Design the wetted body of an air-operated shut-off valve for acids, ammonia, peroxide and ultrapure water: 5.9 bar, 5 to 65 °C, no metal in the liquid. Datum: where port and stem axes cross.

Base: ribs 33–39 and 62–68 mm across carry the foot at −20.1. Its well, 70.4 mm wide, flares from +7.5 to 81 at +17.5; 40.4 mm pipe slots end 42.2 out.

Diaphragm: 40 mm flat plug shuts at +25 with 1,870 N, lifts 8 mm. Rim, 77.1×4 mm, sits at +57 under 3,400 N, bearing on 70.6–73.6 mm.

Housing: 80.4 mm bore from +53, 2 mm O-ring at +56.4 in 83.1 mm groove.

Tubes, in line: 38.1×33.7 mm, flared to 43 inside. Nuts: 66×3 mm thread from 49 out, 45° seat 38.5 wide at 93.5.

Allow 0.2 bar loss at 100 l/min, 2 ml after draining. 600 a year.

PFA resists these liquids without metal and, unlike PTFE, flows as a melt, so I mould it. Milling would start from a 182×80×94 mm block: 1.37 litres × 2.15 = 2.9 kg. After annealing, foot, seat and rim are milled.

The inlet turns up a standpipe to a 32 mm seat. At 8 mm lift the gap round its edge, π×32×8 = 804 mm², equals the bore's area. The 3 mm land carries 1,870 / 330 = 5.7 MPa and stays inside the plug's face. The standpipe stands over the base's inner ribs, which take the closing force.

The 70.6 mm bowl leaves the diaphragm's whole bearing ring supported. An 80 mm band squeezes the O-ring by 0.45 mm.

Both floors lie within 0.4 mm of their bores, so little liquid stays. A collar outside the 43 mm nose keeps the nut's thread from the liquid. Coring the foot under the inlet avoids a lump that would sink.

The model, in CadQuery:

```python
"""Body. About the crossing of port axis and stem axis. With stock, it is the moulding before it is milled."""

import math
import cadquery as cq

PORT_Z = 44
BODY_Z = 23.9
SEAT_Z = 69
RIM_Z = 101
DRAFT, EDGE = 0.6, 0.5
SLOPE = math.tan(math.radians(DRAFT))
NUT_THREAD = (66, 3)  # the maker's own
BODY_D, BELLY_D, SHOULDER_Z, SHOULDER_H = 80, 70, 51.5, 10
TUBE_ID = 33.7
BODY_WALL, BODY_FLOOR, BOWL_D, PIPE_D, TUNNEL_D = 4.5, 3.5, 70.6, 40, 37.5
SEAT_BORE, SEAT_LAND = 32, 3  # the closing springs put 5.7 MPa on the land
INLET_D, OUTLET_D, FLOOR_STEP = 31, 32.4, 0.5  # inner ends of the tapered bores; each floor lies just under its bore, to drain
RIM_D, RIM_T, BAND_H, BAND_LEAD = 77, 4, 8, 0.6  # counterbore for the diaphragm's rim, and the band that the housing seals on
COLLAR_X, COLLAR_END, COLLAR_WALL, COLLAR_BACK, COLLAR_RIB = 43, 79, 5, 3.5, 1.8  # threaded collar
FLARE_X, NOSE_X, NOSE_D, NOSE_R = 62, 91, 43, 3.5  # nose for the flared tube
FOOT, SHOULDER, SEAT, RIM = (z - PORT_Z for z in (BODY_Z, SHOULDER_Z, SEAT_Z, RIM_Z))  # above the port axis


def port():  # a pipe along +x with its threaded collar and the nose that takes the flared tube
    nose, collar, root = NOSE_D / 2, NUT_THREAD[0] / 2, COLLAR_X + COLLAR_BACK
    inner = collar - COLLAR_WALL
    part = (
        cq.Workplane("XY")
        .polyline([(0, 0), (NOSE_X, 0), (NOSE_X, nose - EDGE), (root, nose), (root, inner), (COLLAR_END, inner + EDGE),
                   (COLLAR_END, collar - 2), (COLLAR_END - 2, collar), (COLLAR_X + 2, collar), (COLLAR_X + 0.2, collar - 2),
                   (COLLAR_X, PIPE_D / 2), (0, PIPE_D / 2)])
        .close()
        .revolve(360, (0, 0, 0), (1, 0, 0))
        .faces(">X").edges().fillet(NOSE_R)
    )
    ribs = (  # ribs tie the collar to the nose
        cq.Workplane("YZ", origin=(root, 0, 0))
        .polarArray((nose + inner) / 2, 0, 360, 6)
        .rect(inner - nose + 3, COLLAR_RIB)
        .extrude(FLARE_X - root, taper=DRAFT)
    )
    return part.union(ribs)


def bowl(stock=0):  # the room in and round the standpipe, which the inlet tunnel crosses
    bore, pipe, wall, floor, top = SEAT_BORE / 2, PIPE_D / 2, BELLY_D / 2 - BODY_WALL, FOOT + BODY_FLOOR, RIM + RIM_T + 2
    room = (
        cq.Workplane("XZ")
        .polyline([(0, SEAT + stock), (bore + SEAT_LAND - stock, SEAT + stock), (bore + SEAT_LAND + 0.4, SEAT - 0.4), (pipe - 0.2, floor),
                   (wall, floor), (wall + EDGE, SHOULDER + 1), (BOWL_D / 2 - 0.4, SHOULDER + SHOULDER_H + EDGE), (BOWL_D / 2, RIM),
                   (BOWL_D / 2 + 0.1, top), (0, top)])
        .close()
        .revolve()
    )
    r = TUNNEL_D / 2
    tunnel = (
        cq.Workplane("YZ")
        .moveTo(r, 0)
        .threePointArc((0, r), (-r, 0))
        .lineTo(-r + SLOPE * FOOT, FOOT)
        .lineTo(r - SLOPE * FOOT, FOOT)
        .close()
        .extrude(-BELLY_D)
    )
    depth = SEAT + 1 - floor - FLOOR_STEP
    standpipe_bore = cq.Solid.makeCone(bore - SLOPE * depth, bore, depth, cq.Vector(0, 0, floor + FLOOR_STEP))
    return room.cut(tunnel).union(cq.Workplane(obj=standpipe_bore))


def port_bores():  # the inlet ends in the standpipe, the outlet in the bowl
    bores = cq.Workplane("XY")
    for mouth, end, d in ((-NOSE_X - 1, -1, INLET_D), (NOSE_X + 1, PIPE_D / 2 + 1, OUTLET_D)):
        bores = bores.polyline([(end, 0), (mouth, 0), (mouth, TUBE_ID / 2), (end, d / 2)]).close()
    return bores.revolve(360, (0, 0, 0), (1, 0, 0))


def inlet_pocket():  # cores out the foot under the inlet tunnel
    section = (
        cq.Sketch()
        .circle(BELLY_D / 2 - 1.5)
        .circle(PIPE_D / 2 - 1, mode="s")
        .push([(-BELLY_D / 2, 0)])
        .rect(BELLY_D, TUNNEL_D - BODY_FLOOR, mode="i")
        .reset()
    )
    pocket = cq.Workplane("XY", origin=(0, 0, FOOT - 2)).placeSketch(section).extrude(-FOOT, taper=2 * DRAFT)
    return pocket.cut(cq.Workplane("YZ").circle(TUNNEL_D / 2).extrude(BELLY_D / 2, both=True))


stock = 0

top = RIM + RIM_T
body = (
    cq.Workplane("XZ")
    .polyline([(0, FOOT - 2.5 * stock), (BELLY_D / 2, FOOT - stock / 2), (BELLY_D / 2, SHOULDER), (BODY_D / 2, SHOULDER + SHOULDER_H),
               (BODY_D / 2, top), (0, top)])
    .close()
    .revolve()
)
if stock:
    body = body.union(cq.Workplane("XY", origin=(0, 0, top - BAND_H)).circle(BODY_D / 2 + stock).extrude(BAND_H))
pipe = port()
body = body.union(pipe).union(pipe.rotate((0, 0, 0), (0, 0, 1), 180))
for room in (bowl(stock), port_bores(), inlet_pocket()):
    body = body.cut(room)
if not stock:  # counterbore, and the lead-in for the housing's O-ring
    counterbore = cq.Workplane("XY", origin=(0, 0, RIM)).circle(RIM_D / 2).extrude(RIM_T)
    lead_in = (
        cq.Workplane("XZ")
        .polyline([(BODY_D / 2, top), (BODY_D / 2 - BAND_LEAD, top), (BODY_D / 2, top - BAND_LEAD / math.tan(math.radians(30)))])
        .close()
        .revolve()
    )
    body = body.cut(counterbore).cut(lead_in)

result = body
```
